The left forearm takes its elbow drive's torque through one plate, which must also keep the elbow from bending more than 10° backward. Origin on the elbow's axis, x toward the wrist, y aft, z outward from the plate's inner face.

The drive's housing bears on z = 0 from inside. It has a 56 mm pilot, 2 mm high, a 74 mm flange with six M3 screws on a 66 mm circle from 30°, and on that circle, at 60°, a slip hole for a 3 mm dowel that is pressed into this plate. Its 45 mm hub passes through to z = 6.5, where a fixed cheek lies. The forearm's root bears on z = 0 too, from x = 39 to 51 and 41 mm wide, with M4 threads at (45, ±9) and 3 mm dowels at (45, ±16.5), 4 mm proud.

With the arm straight, the upper arm's bracket has a flat face at x = -39.5, from y = 15 to 26. Peak torque is 36 N m. Twenty are needed a year.

The cheek leaves 6.5 mm, so the plate is 6 mm thick with 0.5 mm of running gap, and every screw from outside is countersunk. I laser-cut it from 6061, then bore the 56 mm pilot seat and tap it. Six millimetres give the M3 screws nearly two diameters of thread.

A disc of 37 mm radius matches the housing's flange and clears the bracket by 5 mm. A tangent tongue, 40 mm wide, runs to x = 51 on the root.

The stop is a nose on the disc's edge, so it needs no extra part. Its tip has a 5 mm radius about a point 42 mm from the axis, at 135°. When the forearm goes 10° back, that point is 34.5 mm from the axis toward the bracket, and 34.5 + 5 = 39.5 mm meets the face. Contact is 24 mm aft of the axis, still on the flat. A drive at its peak presses there with 36 / 0.024 = 1.5 kN.

The part in build123d (millimetres):

```python
"""Left forearm outer plate."""

import math
from types import SimpleNamespace
from build123d import *

RIGHT, LEFT = -1, 1  # the robot's own sides, as signs of x
ARM_RANGE = [(-180, 180), (-10, 180), (-90, 90), (-10, 125), (-90, 90), (-62, 62), (-30, 30)]
DOWEL_TIGHT = 2.98
DOWEL_SLIP = 3.02
DOWEL_L, DOWEL_IN = 10, 6  # its length, and how much of that is pressed in
LEAD = 0.5  # lead-in chamfer
CLEAR = {2: 2.4, 2.5: 2.9, 3: 3.4, 4: 4.5, 5: 5.5}
SINK = 2.24  # ISO 10642: head diameter in thread diameters
PLATE = 6  # cheeks and inner plates of shoulder and elbow
FLANGE_DOWEL_AT = 300
HUB_FLOOR = 8
SPLINE_SEAT = 2
WALL_T = 7
SHIELD_T = 6
BALL_W = 5
BALL_FLANGE = (26, 1.1)
BALL_FLOAT = 0.1
BRAKE_T = 10
BOARD_T = 1.6
BOARD_GAP = 3
MAGNET_T = 1.2
MAGNET_GAP = 1.3
MAGNET_HUB_L = 3
MAGNET_HUB_LIP = (8, 0.5)
LID_T = 2.5
LID_ROOM = 15.5
BUS_PADS_AT = (0, 60, 144)
LEAD_BRIDGE_H = 5


def module(**sizes):
    """A module's sizes, and those that follow from its output bearing's bore (ring), its reducer and its motor."""
    m = SimpleNamespace(**sizes)
    m.hub_d, m.roller_od, m.core_d, m.tube_d, m.flange_d = m.ring + 5, m.ring + 16, m.ring + 10, m.ring + 18, m.ring + 34
    m.spline_pcd, m.flange_pcd, m.room_d, m.lid_thread = m.ring + 4, m.ring + 26, m.core_d + 1.2, m.core_d + 2
    m.seat_z = HUB_FLOOR + m.cup_l
    m.spline_z, m.wall_z = m.seat_z - m.spline_w, m.seat_z + WALL_T
    m.joint_z, m.ball_z = m.spline_z + SPLINE_SEAT, m.wall_z + BALL_FLANGE[1] - BALL_W
    m.stack_z = m.wall_z + 1 + m.winding
    m.shield_z = m.stack_z + m.stack + m.winding + 1
    m.brake_z = m.shield_z + SHIELD_T
    m.rear_z, m.back_z = m.brake_z - BALL_FLOAT - BALL_W, m.brake_z + BRAKE_T
    m.board_z, m.lid_z, m.cable_z = m.back_z + BOARD_GAP, m.back_z + LID_ROOM, m.back_z + 9.6
    m.shaft_end, m.magnet_z = m.board_z - MAGNET_GAP, m.board_z + BOARD_T + MAGNET_GAP
    m.liner_z, m.bridge_z = m.magnet_z + MAGNET_T + MAGNET_HUB_L, m.board_z + BOARD_T + LEAD_BRIDGE_H
    m.tube_end = m.liner_z - MAGNET_HUB_LIP[1]
    m.length, m.lid_d = m.lid_z + LID_T, m.lid_thread + 3
    return m


SMALL = module(size=14, ring=40, pilot_d=24, hub_bore=36.6, hub_pcd=32, screw=3, teeth_d=35.6, cup_l=24.5, spline_w=6, spline_screws=6, spline_screw_l=10, boss_d=23, boss_pcd=17, boss_screw=4, boss_dowel_pcd=18.5, cable_holes=BUS_PADS_AT[:2],
               stack=8, winding=4, gap_d=35, rotor_bore=26, rated=10, peak=36, speed=225)
ELBOW_R = 37
ELBOW_BOTTOM = 39.5
STOP_R, STOP_NOSE = 42, 5
ROOT_Z = 39
ROOT_T = 12
ROOT_W = 40
ROOT_SCREW_Y = 9
ROOT_DOWEL_Y = 16.5
ROLL_Z = ROOT_Z + ROOT_T
DOWN = (Align.CENTER, Align.CENTER, Align.MAX)
X = Vector(1, 0, 0)
Z = Vector(0, 0, 1)


def sin(degrees):
    return math.sin(math.radians(degrees))


def cos(degrees):
    return math.cos(math.radians(degrees))


def polar(r, degrees):
    return r * cos(degrees), r * sin(degrees)


def circle_of(pcd, count, start=0):
    return [polar(pcd / 2, start + 360 * k / count) for k in range(count)]


def frame(origin, x, z):
    return Location(Plane(origin, x, z))


def top(z):
    """A face at that height which looks up."""
    return Pos(0, 0, z)


def under(z):
    """A face at that height which looks down; its y runs the other way."""
    return frame((0, 0, z), X, -Z)


def holes(face, spots, d, depth, sink=0, bore=None):
    """Holes into a face, with a 90 degree countersink of that diameter or a counterbore (diameter, depth)."""
    with Locations(*[face * Pos(*spot) for spot in spots]):
        Cylinder(d / 2, depth, align=DOWN, mode=Mode.SUBTRACT)
        if sink:
            Cone(d / 4, sink / 2, (sink - d / 2) / 2, align=DOWN, mode=Mode.SUBTRACT)
        if bore:
            Cylinder(bore[0] / 2, bore[1], align=DOWN, mode=Mode.SUBTRACT)


def sunk_holes(face, spots, thread, depth):
    holes(face, spots, CLEAR[thread], depth, sink=SINK * thread)


def seat_bore(face, d, depth, spot=(0, 0)):
    """A bore that fits, with its lead-in."""
    holes(face, [spot], d, depth, sink=d + 2 * LEAD)


def dowel_sockets(face, spots):
    """Blind holes that slip over them."""
    holes(face, spots, DOWEL_SLIP, DOWEL_L - DOWEL_IN + 1)


def lobe(r, end, half_width, corner=0):
    """A disc with a tongue along x, whose sides are tangent to it."""
    tangent = math.degrees(math.atan2(half_width, end) + math.acos(r / math.hypot(end, half_width)))
    with BuildSketch() as outline:
        with BuildLine():
            ThreePointArc(polar(r, tangent), (-r, 0), polar(r, -tangent))
            Polyline(polar(r, -tangent), (end, -half_width), (end, half_width), polar(r, tangent))
        make_face()
        if corner:
            fillet(outline.vertices().group_by(Axis.X)[-1], corner)
    return outline.sketch


def strap(a, ra, b, rb):
    """Two circles and the tangents between them."""
    way = math.degrees(math.atan2(b[1] - a[1], b[0] - a[0]))
    open_by = math.degrees(math.acos((ra - rb) / math.dist(a, b)))
    on = lambda centre, r, turn: tuple(c + v for c, v in zip(centre, polar(r, way + turn)))
    with BuildSketch() as outline:
        with BuildLine():
            ThreePointArc(on(a, ra, open_by), on(a, ra, 180), on(a, ra, -open_by))
            Line(on(a, ra, -open_by), on(b, rb, -open_by))
            ThreePointArc(on(b, rb, -open_by), on(b, rb, 0), on(b, rb, open_by))
            Line(on(b, rb, open_by), on(a, ra, open_by))
        make_face()
    return outline.sketch


def upright(sketch, z0, z1, mode=Mode.ADD):
    extrude(top(z0) * sketch, z1 - z0, dir=Z, mode=mode)


def flange_dowel(m, turned=0, flipped=False):
    """Its place on the module, or on a link that lies turned to it, or face to face with it."""
    return [polar(m.flange_pcd / 2, (FLANGE_DOWEL_AT + turned) * (-1 if flipped else 1))]


def housing_holes(m, turned=0):
    """An inner plate on a module's mounting face."""
    seat_bore(under(0), m.roller_od, PLATE)
    holes(top(PLATE), circle_of(m.flange_pcd, 6, 30), m.screw, PLATE)
    holes(top(PLATE), flange_dowel(m, turned, flipped=True), DOWEL_TIGHT, PLATE)


ROOT_SCREWS, ROOT_DOWELS = ([(ROOT_Z + ROOT_T / 2, s * y) for s in (-1, 1)] for y in (ROOT_SCREW_Y, ROOT_DOWEL_Y))
ELBOW_TURN = {RIGHT: -SMALL.cable_holes[1], LEFT: 0}  # of the elbow's module, so that one cable hole looks down the forearm and one forward
s = LEFT

nose = s * (180 - math.degrees(math.acos((ELBOW_BOTTOM - STOP_NOSE) / STOP_R)) + ARM_RANGE[3][0])
with BuildPart() as part:
    upright(lobe(ELBOW_R, ROLL_Z, ROOT_W / 2, 2), 0, PLATE)
    upright(strap(polar(ELBOW_R - 10, nose), 9, polar(STOP_R, nose), STOP_NOSE), 0, PLATE)
    housing_holes(SMALL, ELBOW_TURN[s])
    sunk_holes(top(PLATE), ROOT_SCREWS, 4, PLATE)
    dowel_sockets(under(0), ROOT_DOWELS)

result = part.part
```
